One side of a robot's lower arm carries its cable harness on the outside of a cast plate. Close that side off, so that fingers and tools cannot reach the moving cables.

The datum is the shoulder axis on the plate's outer face.

- The plate's outline is a keyhole: radius 70 mm round the shoulder, radius 45 mm round the elbow 270 mm above, joined by slim flanks and hollow waists of 90 mm radius.
- M3 threads in the plate at 49.5 mm either side, 42 mm up, and at 35.5 mm either side, 241 mm up.
- Cables stand up to 42 mm off the plate from the shoulder centre to 38 mm above it, and about 19 mm further up the arm.
- The arm swings at 250°/s. The only other load is a hand leaning on it.
- Protection IP30, painted to match the arm.
- It comes off for service.
- 2,000 a year.

This is a deep, light shell with a visible surface, so I mould it in ABS, which paints well. The wall is 2.5 mm, and about 1.3 mm behind the groove at the seam.

The rim follows the plate's keyhole. The crown stands 48 mm off the plate at the shoulder, which leaves about 2 mm over the cables at the tightest place, and falls to 39 mm at the elbow, where they lie lower. The sides lean inward all the way up, so the shell leaves the mould without slides.

A groove 1.2 mm deep and 2.5 mm wide runs along the seam. It hides small mismatches between the moulded rim and the painted casting, and the mould parts at its step.

The four screws sit at the bottom of deep wells with only 3 mm of plastic under each head, so short M3 x 8 screws do. Each well stands in a boss tied to the side wall by a rib, which stops the tall boss from bending when the screw is tightened.

The part in build123d (millimetres):

```python
"""Cable cover, drawn in the arm's frame: the shoulder axis is the Y axis, and +Z runs up the arm.

The plate's outer face lies at y = -58, and the cover stands off it toward -Y, the cable side; +Y is the drive side.
"""

import math
from functools import cache
from typing import NamedTuple
from build123d import *

ARM_L = 270
DRAFT = 1
COVER_WALL = 2.5
DISC_R, TOP_R, WAIST_R, FLANK_ANGLE = 70, 45, 90, 1.7
SUPPORT_OUT = -58
ARM_SCREWS = [(s * x, z) for s in (-1, 1) for x, z in ((49.5, 42), (35.5, 241))]
CABLE_CROWN = [(0, -SUPPORT_OUT, -SUPPORT_OUT), (0.6, 82, 74), (0.8, 94, 84), (1, 102, 92), (12, 105, 96), (33, 106, 97)]
CABLE_REVEAL = (1.2, 2.5)


def near(y, x=0, z=0):
    """A face at y that looks to the drive side; its own y is up."""
    return Plane((x, y, z), (-1, 0, 0), (0, 1, 0)).location


def far(y, x=0, z=0):
    """A face at y that looks to the cable side; its own x and y are the link's x and z."""
    return Plane((x, y, z), (1, 0, 0), (0, -1, 0)).location


def polar(radius, angle):
    return radius * math.cos(math.radians(angle)), radius * math.sin(math.radians(angle))


def revolved(profile):
    """A solid of revolution about z from (r, z) points."""
    return Solid.revolve(Face(Wire.make_polygon([(r, 0, z) for r, z in profile])), 360, Axis.Z)


def lug(place, toward, d, reach, height, draft=DRAFT):
    """A boss that is drawn out sideways into the wall beside it."""
    a, b, c, e = (0, d / 2), (0, -d / 2), (reach, -d / 2), (reach, d / 2)
    rim = Wire([Edge.make_three_point_arc(a, (-d / 2, 0), b), Edge.make_line(b, c), Edge.make_line(c, e), Edge.make_line(e, a)])
    return Plane(place.position, toward, Plane(place).z_dir) * Solid.extrude_taper(Face(rim), (0, 0, height), draft)


def block(x0, x1, y0, y1, z0, z1):
    return Solid.make_box(abs(x1 - x0), abs(y1 - y0), abs(z1 - z0), Plane((min(x0, x1), min(y0, y1), min(z0, z1))))


def lean(depth):
    return abs(depth) * math.tan(math.radians(DRAFT))


class Moulding(NamedTuple):
    """The cavity forms the outside and the holes, the core forms the room."""
    outside: Solid
    room: Solid
    holes: list


def moulded(moulding):
    with BuildPart() as part:
        add(moulding.outside)
        add([moulding.room, *moulding.holes], mode=Mode.SUBTRACT)
    return part.part


def keyhole(inset):
    """Side outline of the lower arm, moved in by inset: shoulder disc, waist, flanks, elbow round."""
    out = Vector(polar(1, FLANK_ANGLE))
    reach = ARM_L * out.Y + TOP_R + WAIST_R
    centre = out * reach + Vector(-out.Y, out.X) * math.sqrt((DISC_R + WAIST_R) ** 2 - reach ** 2)
    toward = centre.normalized()
    a, b, c = toward * (DISC_R - inset), centre - out * (WAIST_R + inset), Vector(0, ARM_L) + out * (TOP_R - inset)
    waist = centre - (toward + out).normalized() * (WAIST_R + inset)
    a2, waist2, b2, c2 = (Vector(-p.X, p.Y) for p in (a, waist, b, c))
    arc, line = Edge.make_three_point_arc, Edge.make_line
    return Face(Wire([arc(a2, (0, inset - DISC_R), a), arc(a, waist, b), line(b, c), arc(c, (0, ARM_L + TOP_R - inset), c2), line(c2, b2), arc(b2, waist2, a2)]))


def keyhole_slab(inset, y0, y1):
    """The outline at y0, narrowing with the draft toward y1."""
    return (far(y0) if y1 < y0 else near(y0)) * Solid.extrude_taper(keyhole(inset), (0, 0, abs(y1 - y0)), DRAFT)


def arm_screws(face, y):
    return [face(y, x, z) for x, z in ARM_SCREWS]


def crown(controls, side, wall=0):
    """An arm cover's outer body, or with wall the room inside it, which runs 1 past the seam."""
    curve, sections = Edge.make_bezier(*controls), []
    for k in range(11):
        spot, way = curve @ (k / 10), curve % (k / 10)
        slope = math.atan2(way.X, way.Y)
        drop = wall * math.sin(slope) if k else bool(wall)
        tilt = math.degrees(math.atan((spot.Y - spot.Z) / ARM_L))
        sections.append(Pos(0, side * (spot.Y - drop), 0) * Rot(side * tilt, 0, 0) * far(0) * keyhole(spot.X + wall * math.cos(slope)).outer_wire())
    return Solid.make_loft(sections)


COVER_GRIP = 3


def cover_bosses(places, height, across):
    """Screw bosses that stand on a cover's seat, grow toward its shell and have a rib to the wall that lies across from the middle."""
    ribs = [lug(p, Vector(across) * p.position.dot(Vector(across)), 1.5, 15, height, -DRAFT / 2) for p in places]
    return [p * Solid.make_cone(5, 5 + lean(height), height) for p in places] + ribs


def cover_holes(places, height):
    return [p * revolved([(0, -2), (1.7, -2), (1.7, COVER_GRIP), (3.1, COVER_GRIP), (3.1 + lean(height), height), (0, height)]) for p in places]


@cache
def cable_cover_moulding():
    seats = arm_screws(far, SUPPORT_OUT)
    deep, rim = CABLE_REVEAL[0], SUPPORT_OUT - CABLE_REVEAL[1]
    reveal = block(-100, 100, SUPPORT_OUT + 1, rim, -100, 400) - keyhole_slab(deep, rim, SUPPORT_OUT + 1)
    return Moulding(crown(CABLE_CROWN, -1) - reveal, crown(CABLE_CROWN, -1, COVER_WALL).cut(*cover_bosses(seats, 50, (1, 0, 0))), cover_holes(seats, 50))


@cache
def make_cable_cover():
    return moulded(cable_cover_moulding())


result = make_cable_cover()
```
